Each corner of our toy quadcopter gets a guard that keeps the propeller off walls. Four sit at 90° to each other, so each answers for 45° either side of its arm.

Datum: rotor axis at the body's seam, x outward along the arm, z up. The guard sits on a cover at z 11.6: a 4.6 mm boss at (11.5, 0) for a 1.4 x 6 mm screw, and two 1.95 mm through holes, 4.6 deep, at (-1.5, ±7.4).

The propeller's tips run at radius 69.1. At rest the blades' underside is at z 18 at radius 25, 20 at 41, 22.3 at 61 and 23.6 at the tip. In flight the tips rise by 1 mm, but dip by 3.1 from there in a fast flip. Stay within radius 93 and below z 55, for the box.

The craft weighs 120 g and drifts into walls all day. Keep air flowing, and weight down. Owners replace guards with a screwdriver. 800,000 a year.

Light, tough and open to the air points to thin rods in PP, which bends where a brittle plastic would snap. It moulds in one shot without slides.

The rim has a radius of 77 mm and spans 92°, so a flat wall from any side meets a rim 8.8 mm before the blades. It is 1.8 mm wide and 4 mm deep at its middle.

Three spokes, 33° apart, run out under the blades and slope down to the rim. They are deeper than wide, since bending upward is what brings them to the blades: 1.7 x 2.2 mm at the rim, and up to 3 x 5 mm toward the root of the middle one. A brace at 50 mm radius ties them together.

The blades come nearest the middle spoke at radius 25, with 2.4 mm between them at rest. In a flip I expect 1.6 mm there, to be tested; the tips keep 11 mm.

The rim's height decides which way a bump bends the spokes. With its middle at z 34.3, above the blades, a push of about 0.9 N would bend a spoke into them. The rim would then have given some 5 mm and taken 0.9 x 5 / 2 = 2.3 mJ, which stops 120 g from only 0.2 m/s, so the blades would strike the spokes in everyday bumps. So its middle lies at z 8, 5.3 mm below the spokes' roots, and a level push bends them down, away from the blades. At z 12 a lean of 1° away from the wall would undo that; at z 8 it takes over 4°.

The spokes give way downward at about 3 N, by my estimate for PP. Until the wall reaches the blades, the rim takes 3 x 8.8 = 26 mJ, which stops 120 g from 0.66 m/s. A faster hit still brings the blades to the wall. So does a lean of more than 25° into it, since the rim lies 18.5 mm below the tops of the tips in flight. If the craft leans back by more than 4°, the spokes bend up, but have 13 mm to go to the tips. Bumps at each of these leans are to be tested.

Two pegs push in and one screw holds.

The part in FreeCAD (millimetres):

```python
"""Guard."""

import math
import FreeCAD as App
import Part
from FreeCAD import Vector

DRAFT = 0.7
DISH = [(0, 13.3), (26, 13.3), (76.8, 8)]  # radius, height: the rim lies below the roots, so a wall bends the spokes down
SPOKE_RADII = (27, 35, 43, 50, 56, 61.5, 66.5, 71.5, DISH[-1][0])
RIM_R, RIM_Z = DISH[-1][0] + 0.2, DISH[-1][1]  # the spokes end inside the rim
RIM_ANGLE, SPOKE_ANGLE, BRACE_R = 46, 33, 50
SPOKE, MIDDLE_ROOT, SIDE_ROOT = (1.7, 2.2), (3, 5), (2.1, 3.6)  # width and depth of a spoke at the rim, and at its root
GUARD_SEAT, GUARD_PEG, GUARD_PEG_D, GUARD_EYE_D = 11.6, (-1.5, 7.4), 2, 5.2
PLAY = 0.2
LEAD_IN = 0.3
POD_SCREW = (1.4, 6)
POD_SCREW_X = 11.5
POD_WELL = 3
GUARD_SCREW_Z = GUARD_SEAT + 2


def between(rows, x):
    """The row at x, on curves that pass through the given rows and never overshoot them."""
    x = min(max(x, rows[0][0]), rows[-1][0])
    k = min(sum(r[0] <= x for r in rows), len(rows) - 1) - 1
    rate = lambda i, c: (rows[i + 1][c] - rows[i][c]) / (rows[i + 1][0] - rows[i][0])

    def slope(i, c):
        p, q = rate(max(i - 1, 0), c), rate(min(i, len(rows) - 2), c)
        return 2 * p * q / (p + q) if p * q > 0 else 0

    h = rows[k + 1][0] - rows[k][0]
    t = (x - rows[k][0]) / h
    return [(1 + 2 * t) * (1 - t) ** 2 * rows[k][c] + t * (1 - t) ** 2 * h * slope(k, c) + t * t * (3 - 2 * t) * rows[k + 1][c] + t * t * (t - 1) * h * slope(k + 1, c)
            for c in range(1, len(rows[0]))]


def steps(a, b, count):
    return [a + (b - a) * k / count for k in range(count + 1)]


def polar(r, angle):
    return r * math.cos(math.radians(angle)), r * math.sin(math.radians(angle))


def post(x, y, root, tip, d, draft=DRAFT, seam=5):
    """A boss, peg or core pin: d across at its tip, and drafted toward its root. Its seam lies at the given angle."""
    high = abs(root - tip)
    if draft:
        shape = Part.makeCone(d / 2, d / 2 + high * math.tan(math.radians(draft)), high)
    else:
        shape = Part.makeCylinder(d / 2, high)
    turn = App.Rotation(Vector(*polar(1, seam), 0), Vector(), Vector(0, 0, math.copysign(1, root - tip)), "ZXY")
    shape.Placement = App.Placement(Vector(x, y, tip), turn)
    return shape


def peg(x, y, root, tip, d):
    """A straight peg with a lead-in at its tip."""
    pin = post(x, y, root, tip, d, 0)
    return pin.makeChamfer(LEAD_IN, [min(pin.Edges, key=lambda e: abs(e.CenterOfMass.z - tip))])


def oval(center, down, way, wide, deep):
    """An oval wire across way, with its depth along down."""
    side = way.cross(down)
    return Part.Wire(Part.Ellipse(center + down * (deep / 2), center + side * (wide / 2), center).toShape())


def loft(sections):
    return Part.makeLoft(sections, True, False, False, 8)


def rod(points, sizes):
    """A rod of oval section (width, depth) through the points."""
    points = [Vector(*p) for p in points]
    parameters = [0.0]
    for a, b in zip(points, points[1:]):
        parameters.append(parameters[-1] + a.distanceToPoint(b))
    curve = Part.BSplineCurve()
    curve.interpolate(Points=points, Parameters=parameters)
    path = curve.toShape()
    sections = []
    for p, u, (wide, deep) in zip(points, parameters, sizes):
        way = path.tangentAt(u)
        way.normalize()
        down = way.cross(way.cross(Vector(0, 0, 1)))
        down.normalize()
        sections.append(oval(p, down, way, wide, deep))
    return loft(sections)


def hoop(radius, z, angle, sizes):
    turns = steps(-angle, angle, len(sizes) - 1)
    return loft([oval(Vector(*polar(radius, t), z), Vector(0, 0, 1), Vector(*polar(1, t + 90), 0), wide, deep) for t, (wide, deep) in zip(turns, sizes)])


def make_guard():
    root_z, eye = DISH[0][1], POD_SCREW_X
    out = lambda angle: [(*polar(r, angle), between(DISH, r)[0]) for r in SPOKE_RADII]
    share = lambda p: min((RIM_R - math.hypot(*p[:2])) / (RIM_R - SPOKE_RADII[0] + 8), 1) ** 1.5
    taper = lambda points, root: [[a + (b - a) * share(p) for a, b in zip(SPOKE, root)] for p in points]

    guard = hoop(RIM_R, RIM_Z, RIM_ANGLE, [(1.8, 2.1 + 1.9 * math.cos(t)) for t in steps(-1.5, 1.5, 10)])
    middle = [(eye + 1, 0, root_z), (19, 0, root_z), *out(0)]
    guard = guard.fuse(rod(middle, [(MIDDLE_ROOT[0], 3.2), *taper(middle[1:], MIDDLE_ROOT)])).removeSplitter()
    for s in (1, -1):
        side = [(GUARD_PEG[0], s * GUARD_PEG[1], root_z), (7, s * 9, root_z), (15, s * 11.3, root_z), *out(s * SPOKE_ANGLE)]
        guard = guard.fuse(rod(side, [(SIDE_ROOT[0], 3), *taper(side[1:], SIDE_ROOT)])).removeSplitter()
    guard = guard.fuse(hoop(BRACE_R, between(DISH, BRACE_R)[0], SPOKE_ANGLE, [(1.6, 1.7)] * 7)).removeSplitter()
    for x, y, d in ((eye, 0, GUARD_EYE_D), (*GUARD_PEG, 3.8), (GUARD_PEG[0], -GUARD_PEG[1], 3.8)):
        guard = guard.fuse([post(x, y, root_z, z, d, 2) for z in (GUARD_SEAT, 2 * root_z - GUARD_SEAT)]).removeSplitter()
    guard = guard.cut(post(eye, 0, GUARD_SEAT - 2, GUARD_SEAT, GUARD_EYE_D + PLAY, 30, seam=170)).removeSplitter()  # the spoke's root clears the boss that the eye sits on
    guard = guard.fuse([peg(GUARD_PEG[0], s * GUARD_PEG[1], GUARD_SEAT, GUARD_SEAT - 4, GUARD_PEG_D) for s in (1, -1)]).removeSplitter()  # a push fit
    guard = guard.cut([post(eye, 0, 16, GUARD_SCREW_Z, POD_WELL, 0), post(eye, 0, 16, 11, POD_SCREW[0] + 0.2, 0)])
    return guard.removeSplitter()


result = make_guard()
Part.show(result)
```
